A 480 g battery, 140 x 52 x 44 mm, hangs under a drone, and this tray is the flat seat it is strapped up against. From the tray's centre, x along the battery, two 8 mm wide bridges above it offer M3 threads at (±26, ±15); below lies a 2 mm foam pad, 80 x 50 mm, that must stick to a flat face and bear on the battery. A strap 22 mm wide and 1.5 thick goes round battery and tray together at x = 0 and must not wander; at full thrust the load is about 10 N, and 150 trays a year are needed for dry outdoor use.

Ten newtons ask little of the section. What matters is a flat face that stays flat and holds screw heads, so I rout the tray from 3 mm phenolic laminate. There is no tooling to pay for at 150 a year.

It measures 84 x 56 mm, a little more than the pad. The four M3 screws come from below in 90 degree countersinks 6.8 mm wide. Their heads lie flush, so nothing presses through the foam into the cells, and 1.2 mm of straight hole is left under each cone.

Each long edge has a notch 28 mm long and 2 deep. Its floor lies at 26 mm, in line with the battery's side, so the strap runs straight up and can't slide more than 3 mm either way along the tray. A 30 x 12 mm slot opens the middle.

CAD program (CadQuery, mm):

```python
"""Battery tray."""

import cadquery as cq

SIDES = (1, -1)
CLEAR = {2: 2.2, 2.5: 2.7, 3: 3.2, 4: 4.3}
BATTERY = (140, 52, 44)
TRAY = (84, 56, 3)
TRAY_CORNER, TRAY_SLOT, TRAY_SINK = 4, (30, 12), 6.8
BRIDGE_X = 26
TRAY_SCREWS = [(x * BRIDGE_X, y * 15) for x in SIDES for y in SIDES]
STRAP_W = 22

notches = (
    cq.Workplane("XY")
    .pushPoints([(0, s * (BATTERY[1] / 2 + 5)) for s in SIDES])
    .rect(STRAP_W + 6, 10)
    .extrude(TRAY[2])
    .edges("|Z")
    .fillet(2.5)
)

tray = (
    cq.Workplane("XY")
    .rect(*TRAY[:2])
    .extrude(TRAY[2])
    .edges("|Z")
    .fillet(TRAY_CORNER)
    .cut(notches)  # the strap lies in these notches
    .faces("<Z")
    .workplane(origin=(0, 0, 0))
    .slot2D(*TRAY_SLOT)
    .cutThruAll()
    .faces("<Z")
    .workplane(origin=(0, 0, 0))
    .pushPoints(TRAY_SCREWS)
    .cskHole(CLEAR[3], TRAY_SINK, 90)  # the heads lie flush above the battery's pad
)

result = tray
```
